A robot charges through two brass bars that show in its skirt. This part carries both bars and keeps them apart from the steel bracket behind, at 54.6 V and 3 A.

Positions are x from the robot's centre plane and z above the floor. The bars are 34 mm wide and 10 mm high, at z 131 and 101. Each has M4 threads in its back at x −10 and +10. The screw at −10 holds the bar. The one at +10 clamps the cable lug through a brass sleeve, 8 mm in diameter and 5 mm long, which must press on bare brass. The bracket has M4 threads at x ±11, z 151, and ends at z 142. Allow 40 N from the dock's sprung contacts, shared by both bars. Damp air from mopped floors reaches the part. 3,000 a year.

Acetal insulates, takes up little water and can be laser-cut, so this is a flat piece of 4 mm sheet without any tool.

The 5 mm sleeve sets the thickness. It stands 1 mm proud of the sheet, so the lug is clamped metal on metal, and the plastic can't creep and loosen the joint. Its holes are 8.3 mm; all the others are 4.5 mm for M4.

The plate is 48 mm wide and runs from z 91 to 161, which leaves 5 mm below the lower bar and 10 mm above the bracket's screws. Below the bracket's edge it stands free. The dock's 40 N acts 26 mm below that edge, so the sheet bends at 40 × 26 / 128 = 8 MPa and gives about 0.7 mm at the lower bar, 41 mm below the edge, which the sprung contacts follow. The upper terminal's screw head stays 7 mm clear of the steel. The corners are rounded to 4 mm.

CAD program (FreeCAD, mm):

```python
"""Contact insulator. Lies flat, with the bars' side at z = 0: y is the height above the floor, and z points to the bracket."""

import FreeCAD as App
import Part
from FreeCAD import Vector

CONTACT_ZS = (131, 101)
SLOT_Z = 293
CLEAR = {3: 3.4, 4: 4.5, 5: 5.5, 6: 6.6}  # ISO 273 medium
PLATE_T = 12
DECK_Z = 220
DECK_T = 4
DECK_TOP = DECK_Z + DECK_T
CONTACT_SCREW_X = 10
TERMINAL_SLEEVE = (4.3, 8, 5)  # bore, diameter, length
INSULATOR_W, INSULATOR_T, INSULATOR_ZS = 48, 4, (91, 161)
ANGLE_HOLE_X = 11
ANGLE_HOLE_Z = SLOT_Z - DECK_TOP


def both(points):
    """The points and their mirror images across x = 0."""
    return [(side * p[0], *p[1:]) for p in points for side in (1, -1)]


def pierce(shape, points, d):
    """Holes through the sheet that lies at z = 0."""
    return shape.cut([Part.makeCylinder(d / 2, 1.5 * PLATE_T, Vector(x, y, -PLATE_T / 2)) for x, y in points])


TERMINALS = [(CONTACT_SCREW_X, z) for z in CONTACT_ZS]

insulator = Part.makeBox(
    INSULATOR_W, INSULATOR_ZS[1] - INSULATOR_ZS[0], INSULATOR_T, Vector(-INSULATOR_W / 2, INSULATOR_ZS[0], 0)
)
corners = [e for e in insulator.Edges if e.BoundBox.ZLength > INSULATOR_T / 2]
insulator = insulator.makeFillet(4, corners)
insulator = pierce(
    insulator,
    [(-CONTACT_SCREW_X, z) for z in CONTACT_ZS] + both([(ANGLE_HOLE_X, DECK_Z - ANGLE_HOLE_Z)]),
    CLEAR[4],
)
insulator = pierce(insulator, TERMINALS, TERMINAL_SLEEVE[1] + 0.3)  # the lugs are clamped through brass sleeves, metal on metal

result = insulator
Part.show(result)
```
